The tool mount of a demolition robot hangs between two side plates; this is that plate.

Origin is the pin to the arm, x runs to the pin of the tilt linkage at x = 335, z toward the tool. Both pins are 45 mm and bear in bosses of 74 mm diameter, set on the plate's outer face. A flange for the tool to bear on joins the outer face from x = -42 to 318, with its seat at z = 96. The tool's bracket is locked near x = 180 and is open between its bearing strips.

The tilt links swing in the same plane as this plate. With the tool folded back, a link's end of 38 mm radius comes to (192, -95). A blocked tool puts 53 kN across the second pin on each plate. 100 a year, outdoors, with hard knocks.

If the tool is held at its lock, each plate is bent by 53 kN x 155 mm = 8.2 kNm there. The plate is 140 mm deep at that place, so 20 mm of S355 sees 126 MPa. It is laser-cut, as it is a flat shape with two holes.

The holes are 47 mm, 2 mm over the pins: the bosses do the bearing, and they are bored after welding. Round each pin the edge has a radius of 41 mm, which leaves a 4 mm ledge round the boss for its weld. The tool side runs straight at z = 96, level with the seat.

On the back a rounded bulge of 44 mm radius gives the depth at the lock and still clears the link's end by 13 mm. Hollows lie on both sides of it. At the arm end a rounded horn stands 102 mm past the seat, into the open middle of the bracket.

The model, in build123d:

```python
"""Hitch plate, drawn flat: y here is the brief's z, toward the tool, and the thickness runs along z."""

import math
from collections import namedtuple
from build123d import *

PIN_CLEAR = 2  # a cut hole is so much over the pin that passes it
Pivot = namedtuple("Pivot", "pin seat boss eye eye_w foot_w")
LIGHT = Pivot(pin=45, seat=55, boss=80, eye=84, eye_w=40, foot_w=62)
HITCH_L = 335
HITCH_T = 20
HITCH_BASE = 96
HITCH_BELT = [(0, 0, 41), (80, -118, -100), (185, 0, 44), (262, -92, -65), (HITCH_L, 0, 41), (315, HITCH_BASE - 8, 8), (35, HITCH_BASE + 20, -20), (-20, 170, 28), (-42, HITCH_BASE - 8, 8)]


def polar(radius, angle, at=(0, 0)):
    return (at[0] + radius * math.cos(math.radians(angle)), at[1] + radius * math.sin(math.radians(angle)))


def heading(p, q):
    return math.degrees(math.atan2(q[1] - p[1], q[0] - p[0]))


def belt_sides(circles):
    """The outward direction of each straight side of a belt that runs anticlockwise; a negative radius is a hollow."""
    return [heading(a, b) - math.degrees(math.acos((a[2] - b[2]) / math.dist(a[:2], b[:2]))) for a, b in zip(circles, [*circles[1:], circles[0]])]


def belt(circles):
    sides = belt_sides(circles)
    with BuildSketch() as sketch:
        with BuildLine():
            for k, (here, there) in enumerate(zip(circles, [*circles[1:], circles[0]])):
                come, go, radius = sides[k - 1], sides[k], here[2]
                if radius:
                    turn = (go - come) % 360 if radius > 0 else -((come - go) % 360)
                    ThreePointArc(*(polar(radius, come + turn * part, here) for part in (0, 0.5, 1)))
                Line(polar(radius, go, here), polar(there[2], go, there))
        make_face()
    return sketch.sketch


def holes(d, spots, plane=Plane.XY, depth=None):
    """Holes square to the plane in the piece that is being built: right through, or `depth` to each side of it."""
    with Locations(*(plane.location * Pos(*spot) for spot in spots)):
        Hole(d / 2, depth)


with BuildPart() as plate:
    extrude(belt(HITCH_BELT), HITCH_T)
    holes(LIGHT.pin + PIN_CLEAR, [(0, 0), (HITCH_L, 0)])

result = plate.part
```
